- Job: the outer left shell of a holder that carries a spare foam dart under a toy pistol's barrel.
- Datum: bore axis at the muzzle; x back, y down as negative, w out from the middle plane, mm.
- Dart: 13 across, 64 long, axis at y -35.5, w 10; slides in from the front until its end meets a stop at x 67. Friction must keep it in.
- Spine: a central plate with its face at w 1 and a rim up to w 3.4, which the shell meets, and with 4.8 holes at (21.5, -47.3) and (61, -47.3). Two cradles, 1.8 thick and 12.1 high, stand on it at x 17.7 to 19.5 and 52.1 to 53.9, up to w 7.5; they are hollowed to 12.5 round the dart's axis and carry its inner side. Its tongue leaves at the rear, up to w 6.15, y -24.9 to -39.2.
- Right cover: 2.3 x 8 tapping screws come from it through those holes, with their heads 5.3 right of the middle plane.
- Ornament: lies on a flat at w 18.7, with 2.4 pegs, 1.5 long, at (36, -35.5) and (47, -35.5).
- Room: below y -22.7, ahead of x 71.
- 50,000 a year.

The shell only has to grip a dart and look tidy, so it is thin ABS, 1.5 mm, injection moulded as an open half that draws straight outward.

The dart is held at two places, the front wall and a cross rib at x 52. Both are cut to a 12.5 mm bore, so 13 mm foam is squeezed by 0.25 mm a side. From the dart's axis the cut opens toward the middle plane, which lets the core pull out; the spine's cradles enter it there and close the bore. A raised ring, 15.6 mm across and 1 mm proud, marks the mouth.

Two 4.5 mm bosses pass right through the spine's holes to the far cover. They locate the shell and hold the screws, whose tips end 2.7 mm left of the middle plane. The bosses lie below the dart's room, so the shell bulges round them at its lower edge.

The outer face stands at w 18.7, with two 2.5 mm holes for the ornament's pegs. The rear is notched for the spine's tongue with 0.1 mm of clearance.

CAD program (build123d, mm):

```python
"""Holder cover left."""

import math
from functools import cache
from build123d import *

WALL, THIN = 1.8, 1.5
DRAFT, RIB_DRAFT = 2, 0.6
PILOT_D, CLEAR_D, WELL_D = 1.9, 2.8, 5
BOSS_D = 4.6
WELL_BOSS_D = 7.8
WELL_FLOOR = 1.9
PEG_D = 2.4
PEG_PLAY = 0.1
BEAM_W = 8
SEAT_R = 6.25
SPARE_OUT, SPARE_Z, SPARE_SEAT, SPINE_W, COVER_W, MOUTH_RING = 10, -35.5, 67, 3.4, 18.7, (7.8, 1)
TONGUE_X, TONGUE_TOP, TONGUE_BOTTOM, TONGUE_W, TONGUE_FLANGE = (55, 67.3, 83.2, 96), -24.85, -39.15, BEAM_W - WALL - 0.05, 2.4  # the spine's tongue, an I-beam
COVER = [(17.5, -26.5), (17.5, -45), (70.7, -45, 5), (70.7, -23.2), (21, -23.2)]
COVER_BEVELS = ((-23.2, 15), (-27.5, COVER_W)), ((-45, 13), (-41.5, COVER_W))
COVER_SCREWS, CRADLES = [(21.5, -47.3), (61, -47.3)], [17.6, 52]
ORNAMENT_PEGS = [(36, -35.5), (47, -35.5)]


def rect(x0, x1, y0, y1):
    return [(x0, y0), (x1, y0), (x1, y1), (x0, y1)]


def along_x(a, b):
    """The facet through two (y, z) points that runs along X."""
    return (0, *a), (100, *a), (0, *b)


def facet_plane(facet, inside):
    """The plane of a facet, its normal pointing away from the point inside."""
    a, b, c = map(Vector, facet)
    normal = (b - a).cross(c - a).normalized()
    return Plane(a, z_dir=normal if normal.dot(a - Vector(inside)) > 0 else -normal)


def sketch(outline, inset=0):
    """The face of an outline, its edges moved inward by inset."""
    if sum(a[0] * b[1] - b[0] * a[1] for a, b in zip(outline, [*outline[1:], outline[0]])) < 0:
        outline = outline[::-1]
    points, corners = [Vector(p[:2]) for p in outline], []
    for k, point in enumerate(points):
        a, b = (point - points[k - 1]).normalized(), (points[(k + 1) % len(points)] - point).normalized()
        place = point + Vector(-a.Y - b.Y, a.X + b.X) * (inset / (1 + a.dot(b)))
        corners.append((place, outline[k][2] - inset * math.copysign(1, a.cross(b).Z) if len(outline[k]) > 2 else 0))
    with BuildSketch() as shape:
        Polygon(*(place for place, _ in corners), align=None)
        for place, radius in corners:
            if radius > 0.75:
                fillet(shape.vertices().sort_by_distance(place)[0], radius)
    return shape.face()


def pad(outline, base, top, wall=0, facets=(), rounds=(), taper=DRAFT):
    """An outline extruded from base to top with draft, cut by facets, and rounded at the edges (near this point, radius).
    With wall: the room inside it, open at the base."""
    way = math.copysign(1, top - base)
    face = Pos(0, 0, base) * sketch(outline, wall)
    with BuildPart() as part:
        extrude(face, amount=abs(top - base) - wall, dir=(0, 0, way))
        if taper:
            draft([f for f in part.faces() if abs(f.normal_at().Z) < 0.5], Plane((0, 0, base), z_dir=(0, 0, way)), taper)
        for near, radius in rounds:
            fillet(part.edges().sort_by_distance(near)[0], radius - wall)
        for facet in facets:
            split(bisect_by=facet_plane(facet, face.center()).offset(-wall), keep=Keep.BOTTOM)
    return part.solid()


def rib(x0, x1, y0, y1, tip, root):
    """A rib or a slot of these sizes at its tip, thicker toward its root."""
    return pad(rect(x0, x1, y0, y1), tip, root, taper=-RIB_DRAFT)


def post(at, d, tip, root, taper=RIB_DRAFT):
    """A boss, peg or cored hole of diameter d at its tip, thicker toward its root."""
    plane, length = Plane((*at, tip), z_dir=(0, 0, root - tip)), abs(root - tip)
    if not taper:
        return Solid.make_cylinder(d / 2, length, plane)
    return Solid.make_cone(d / 2, d / 2 + length * math.tan(math.radians(taper)), length, plane)


def cored(at, d, mouth, floor):
    """A hole of diameter d at its mouth, narrower toward its floor."""
    return post(at, d, mouth, floor, -RIB_DRAFT)


def pin(at, d, z0, z1):
    """A short peg or a hole, without draft."""
    return post(at, d, z0, z1, 0)


def rod(start, way, d, length):
    return Solid.make_cylinder(d / 2, length, Plane(start, z_dir=way))


def block(x0, x1, y0, y1, z0, z1):
    return Solid.make_box(x1 - x0, y1 - y0, z1 - z0, Plane((x0, y0, z0)))


def spun(profile, at=(0, 0)):
    """A profile of (radius, z) revolved about Z, standing at a point."""
    return Pos(*at) * Solid.revolve(Plane.XZ * sketch(profile), 360, Axis.Z)


def fused(*solids):
    return solids[0].fuse(*solids[1:])


def spare_dart_bore(side=1):
    return rod((10, SPARE_Z, side * SPARE_OUT), (1, 0, 0), 2 * SEAT_R, SPARE_SEAT - 10)


def spine_tongue(side, grow=0):
    """Half the spine's tongue, an I-beam, made larger by grow to cut its notch. Its upper flange starts inside the shell, at x 55."""
    x0, x1, x2, x3 = TONGUE_X
    top, bottom = TONGUE_TOP + grow, TONGUE_BOTTOM - grow
    flange = top - TONGUE_FLANGE - 2 * grow
    outline = [(x0 - grow, top), (x0 - grow, flange), (x1 - grow, flange - 1.2), (x1 - grow, bottom), (x2, bottom, 1), (x2, flange - 4), (x2 + 4, flange), (x3, flange), (x3, top)]
    return pad(outline, 0, side * (TONGUE_W + grow))


@cache
def cover_skin(wells):
    with BuildPart() as part:
        add(pad(COVER, SPINE_W, COVER_W, facets=[along_x(*b) for b in COVER_BEVELS]))
        add([spun([(0, SPINE_W), (WELL_BOSS_D / 2 - 0.1, SPINE_W), (WELL_BOSS_D / 2 - 0.3, 10.5, 0.8), (0, 10.5)], at) for at in COVER_SCREWS])
        radius, proud = MOUTH_RING
        front = COVER[0][0]
        ring = fused(rod((front - proud, SPARE_Z, SPARE_OUT), (1, 0, 0), 2 * radius, proud + 1), pad(rect(front - proud, front + 1, SPARE_Z - radius, SPARE_Z + radius), SPARE_OUT, SPINE_W, taper=-1))
        add(ring & pad(rect(front - proud + 0.05, front + 2, -46, -23), SPINE_W, COVER_W))
        add(block(29.5, 30.3, -45, -23, COVER_W - 0.4, COVER_W + 1), mode=Mode.SUBTRACT)
        if wells:
            add([post(at, WELL_D - 0.3, SPINE_W + WELL_FLOOR, COVER_W) for at in COVER_SCREWS], mode=Mode.SUBTRACT)
    return part.part


wells = False

room = pad(COVER, SPINE_W, COVER_W, THIN, [along_x(*b) for b in COVER_BEVELS])
with BuildPart() as part:
    add(cover_skin(wells))
    add(room.cut(rib(CRADLES[1], CRADLES[1] + 1.4, -46, -22, SPINE_W - 0.01, COVER_W), *(post(at, WELL_BOSS_D - 0.4, 0, COVER_W) for at in COVER_SCREWS if wells)), mode=Mode.SUBTRACT)
    add([spare_dart_bore(), pad(rect(10, CRADLES[1] + 3, SPARE_Z - SEAT_R, SPARE_Z + SEAT_R), SPARE_OUT, 0, taper=-1), spine_tongue(1, 0.1)], mode=Mode.SUBTRACT)
    add([pin(at, PEG_D + PEG_PLAY, COVER_W - 2, COVER_W + 1) for at in ORNAMENT_PEGS], mode=Mode.SUBTRACT)
    for at in COVER_SCREWS:
        if wells:
            add(pin(at, CLEAR_D, 0, 6), mode=Mode.SUBTRACT)
        else:
            add(post(at, BOSS_D - 0.1, -SPINE_W, SPINE_W))
            add(cored(at, PILOT_D, -SPINE_W, 9), mode=Mode.SUBTRACT)

result = part.part
```
